Three round push buttons on a coil winder's front panel pass the finger's press to tactile switches on a circuit board behind it, which makes 6,000 caps a year. Each sits in a hole 9 mm across at the panel's front face, widening by 2° to a side through 3.3 mm of metal, and must neither fall out nor hold its switch down at rest. Measured back from the front face, the switch's stem, 3.5 mm across, ends at 2 mm and its 6 x 6 mm case at 6.5 mm; the stem gives way by 0.25 mm at 2.5 N, and the board is fitted after the caps.

The cap goes in from behind and is caught between the panel and the switch. A lip 11 mm across is wider than the hole, so it can't come out at the front. The lip sits 0.5 mm behind the panel when the cap rests on the stem. Without that room, small errors in the board's position could keep a switch pressed.

The cap is 8.6 mm across at its front and widens by 2° to a side, like the hole. That leaves about 0.1 mm of play all round and lets the part leave its mould. It stands 2.5 mm proud, so a finger still feels it after the 0.25 mm stroke, and its front edge is rounded to 1.5 mm.

Inside, a cross of ribs ends 2 mm behind the panel's face, on the stem. The cross meets the stem however the round cap turns. Its ribs are 1.1 mm thick against walls of 1.6, because a solid core would leave a sink mark on the front. ABS suits the light load, and at 6,000 a year a mould is worthwhile.

CAD program (FreeCAD, mm):

```python
"""Button cap."""

import math

import FreeCAD as App
import Part
from FreeCAD import Vector

PANEL_FIELD = 3.3
KEY_PITCH = (14.5, 15.5)
KEY_PLAY = 0.2
BUTTON_HOLE = 9
BUTTON_PROUD = 2.5
STEM_TOP = 8
CAP_FLOAT = 0.5  # room in front of the cap's lip, so that no switch rests pressed
CAP_BACK, CAP_LIP, CAP_WALL, CAP_RIB, CAP_DRAFT = PANEL_FIELD + CAP_FLOAT, 1, 1.6, 1.1, 2
LOGIC_DEPTH = 10


def roots(part, z):
    """The sharp edges round what stands free on the level faces at that height."""
    floors = [f for f in part.Faces if f.BoundBox.ZLength < 0.01 and abs(f.CenterOfMass.z - z) < 0.01]
    return [e for f in floors for w in f.Wires if not w.isSame(f.OuterWire) for e in w.Edges]


def rectangle(length, width, z):
    x, y = length / 2, width / 2
    return Part.makePolygon([Vector(-x, -y, z), Vector(x, -y, z), Vector(x, y, z), Vector(-x, y, z), Vector(-x, -y, z)])


def cap_room(radius, proud):
    """The hollow in the cap. It leaves a cross of ribs, which lies on the switch's stem."""
    height = proud - CAP_WALL + CAP_BACK + CAP_LIP
    spread = height * math.tan(math.radians(CAP_DRAFT))
    room = Part.makeCone(radius + spread, radius, height, Vector(0, 0, -CAP_BACK - CAP_LIP))

    rib_end = STEM_TOP - LOGIC_DEPTH
    growth = 2 * LOGIC_DEPTH * math.tan(math.radians(0.6))
    rib = Part.makeLoft([
        rectangle(KEY_PITCH[0], CAP_RIB, rib_end),
        rectangle(KEY_PITCH[0] + growth, CAP_RIB + growth, STEM_TOP),
    ], True, True)
    for turn in (0, 90):
        room = room.cut(rib.rotated(Vector(0, 0, 0), Vector(0, 0, 1), turn))
    room = room.removeSplitter()
    return room.makeFillet(0.4, [e for e in room.Edges if e.CenterOfMass.z > rib_end + 0.1])


def button_room():
    return cap_room(BUTTON_HOLE / 2 - KEY_PLAY - CAP_WALL, BUTTON_PROUD)


room = button_room()

slope = math.tan(math.radians(CAP_DRAFT))
radius = BUTTON_HOLE / 2 - KEY_PLAY
height = BUTTON_PROUD + CAP_BACK
cap = Part.makeCone(radius + height * slope, radius, height, Vector(0, 0, -CAP_BACK))
cap = cap.makeFillet(1.5, [e for e in cap.Edges if abs(e.CenterOfMass.z - BUTTON_PROUD) < 0.01])

lip_radius = BUTTON_HOLE / 2 + CAP_LIP
lip = Part.makeCone(lip_radius, lip_radius - CAP_LIP * slope, CAP_LIP, Vector(0, 0, -CAP_BACK - CAP_LIP))  # the lip
cap = cap.fuse(lip).removeSplitter()
cap = cap.makeFillet(KEY_PLAY, roots(cap, -CAP_BACK))

result = cap.cut(room)
Part.show(result)
```
